A vertical steel carriage plate has a 20 mm shelf welded on its top edge, standing 220 mm out from the plate's front. The shelf carries a vertical ball screw and two balance cylinders, all on a line 140 mm in front of the plate. Together they press it down with up to 19.7 kN. Two braces under the shelf, 110 mm left and right of the screw, must hold that load; design one for both places, 100 a year.

A slide rises below. At its highest, its top is 114 mm under the shelf. The screw's nut and its seat come higher still, but stay within 75 mm of the screw's axis on each side. After welding, a buffer block that stops the slide is screwed to the plate's front, 34 to 84 mm under the shelf. It stands out 80 mm and reaches 87.5 mm to the right of the screw's axis.

Half the load, 9.85 kN, acts 140 mm from the plate, so each brace sees 1,380 N m at its root. I leave the shelf's own stiffness out of the sum.

Height is short: the slide leaves 114 mm. The brace is 90 mm deep, so 24 mm of air remain. With depth fixed, thickness has to do the work. At 20 mm the root's modulus is 20 x 90² / 6 = 27,000 mm³ and the stress 51 MPa. At 10 mm it would be 102 MPa and the shelf would give twice as much, which the screw's bearing would feel.

It runs 210 mm forward, 10 mm short of the shelf's edge, to leave room for the weld. The full depth is kept for the first 30 mm and then slopes to 20 mm at the tip, where little bending is left.

At 110 mm from the axis its inner face clears the nut's space by 25 mm, and on the right the buffer block by 12.5 mm. It is laser-cut S235, welded along plate and shelf.

The model, in CadQuery:

```python
"""Shelf gusset, lying on its side: the origin is in the corner between plate and shelf, -X points forward from the plate and +Y up."""

import cadquery as cq

PLATE = 20
EDGE_BREAK = 0.3  # cut edges are broken at the bench

points = [(0, 0), (-210, 0), (-210, -20), (-30, -90), (0, -90)]

result = (
    cq.Workplane("XY")
    .polyline(points)
    .close()
    .extrude(PLATE)
    .faces("|Z")
    .edges()
    .chamfer(EDGE_BREAK)
)
```
